This part carries one steered front wheel of a 4.9 t unmanned fire vehicle and swivels on a vertical kingpin. 24 a year.

Datum: kingpin axis, mid-height.
- Kingpin 35 mm, in two flanged bushes pressed in from above and below: 42 mm outside, 40 mm long, flange 3 mm.
- The fork plates above and below are 100 mm apart; the axle beam ends 90 mm inboard of the axis. Swing ±35°.
- The stub axle seats 35 mm outboard of the axis: pilot 30 × 7 mm, four M12 screws on a 76 mm circle at 45°, reaching 17 mm in.
- Steering arms, 20 mm plates 54 mm wide at the root, are welded to flat sides 40 mm fore and aft of the axis.
- Wheel load 7.6 kN at 150 mm outboard, three times that in a pothole.
- Bushes need grease from an M6 nipple. Outdoors, wet.

The arms are welded on, so I want a weldable steel: S355, sawn from square bar and milled. The bush bore is finished after welding, because the heat would pull it out of round.

Height is 93 mm. With two 3 mm flanges that makes 99 in the 100 mm fork. The bushes fill 80 mm of the bore and leave 13 mm between them as a grease chamber, which the M6 hole enters at mid-height from the inboard side.

The block is 80 mm wide, to meet the arms, and reaches 40 mm inboard. Its corners swing at 57 mm, well clear of the beam at 90.

The pilot recess is 8 mm deep, which leaves 6 mm to the bore. The M12 holes pass either side of the bore, 24 mm deep, with 2.6 mm of wall at their ends. In a pothole, 23 kN acts 115 mm from the seat, about 2.6 kN m, and each lower screw sees roughly 16 kN.

The model, in FreeCAD:

```python
"""Knuckle."""

import math
import FreeCAD as App
import Part
from FreeCAD import Vector

KNUCKLE = (80, 93)
STUB_FACE = 35
STUB_SEAT = (30, 8)
STUB_CIRCLE = 76
BUSH = (42, 40, 3)
Y = Vector(0, 1, 0)


def sin(angle):
    return math.sin(math.radians(angle))


def cos(angle):
    return math.cos(math.radians(angle))


def circle(diameter, count, start=0, at=(0, 0)):
    return [(at[0] + diameter / 2 * cos(start + 360 * k / count), at[1] + diameter / 2 * sin(start + 360 * k / count)) for k in range(count)]


def holes(diameter, points, way, depth):
    """Holes that start at these points."""
    return [Part.makeCylinder(diameter / 2, depth, Vector(*p), way) for p in points]


STUB_SCREWS = circle(STUB_CIRCLE, 4, 45)

side, high = KNUCKLE
part = Part.makeBox(side, STUB_FACE + side / 2, high, Vector(-side / 2, -STUB_FACE, -high / 2))
part = part.cut(Part.makeCylinder(BUSH[0] / 2, high + 2, Vector(0, 0, -high / 2 - 1)))
part = part.makeChamfer(1, [e for e in part.Edges if isinstance(e.Curve, Part.Circle)])
part = part.cut(holes(STUB_SEAT[0], [(0, -STUB_FACE, 0)], Y, STUB_SEAT[1]))
part = part.cut(holes(12, [(x, -STUB_FACE, z) for x, z in STUB_SCREWS], Y, 24))
part = part.cut(holes(6, [(0, side / 2, 0)], -Y, side / 2))  # grease, into the room between the bushes

result = part
Part.show(result)
```
